Inside the rolled hood of a dredging cutter, a stiffener must carry the pull of the lift cylinders through the 4 mm skin to the lift arms. The hood's inner radius is 118 mm. The rotor's axis lies 30 mm in front of the hood's, and its blades reach 109 mm from it. With angles counted upward about the hood's axis, from straight rearward on the line through both, the arms are welded outside from -42 to 25 degrees and the cylinders' lugs from 33 to 79. Each pair of lugs pulls with up to 15.8 kN. Gravel is thrown about in there. Each machine takes one behind each arm and one behind each pair of lugs, so 240 a year.

The room is a crescent: the rotor sits off-centre in the hood, so there is depth at the rear and almost none on top. I fill that crescent with a flat rib, laser-cut from 10 mm S355 and welded edge-on to the skin, where a thin sheet gains the most stiffness.

The outer edge follows the hood's 118 mm radius. The inner edge is an arc of 117 mm about the rotor's axis, so the blades pass with about 8 mm to spare everywhere. The rib is then 30 + 118 - 117 = 31 mm deep straight behind the rotor and thins toward the top.

It runs from -40 to 78 degrees. That spans nearly all of the arm's weld and the lugs' weld, so one shape serves all four places. The blank is tumbled, then welded in and painted.

The part in CadQuery (millimetres):

```python
"""Hood rib. The origin is on the rotor's axis; x points rearward through the hood's axis, and y up."""

from math import cos, radians, sin
import cadquery as cq

CHEEK_T = 10
HOOD_T = 4
HOOD_R = 122
HOOD_CENTRE = 30
RIB_CLEAR_R, RIB_ANGLES = 117, (-40, 78)


def polar(radius, angle, centre=(0, 0)):
    return centre[0] + radius * cos(radians(angle)), centre[1] + radius * sin(radians(angle))


centre, (low, high) = (HOOD_CENTRE, 0), RIB_ANGLES

# inside the hood and clear of the blades; backs the lugs and the lift arms
hood_inside = cq.Workplane("XY").moveTo(*centre).circle(HOOD_R - HOOD_T).extrude(CHEEK_T)
blade_clearance = cq.Workplane("XY").circle(RIB_CLEAR_R).extrude(CHEEK_T)
part = (
    cq.Workplane("XY")
    .polyline([centre] + [polar(3 * HOOD_R, angle, centre) for angle in (low, 0, high)])
    .close()
    .extrude(CHEEK_T)
    .intersect(hood_inside)
    .cut(blade_clearance)
)

result = part
```
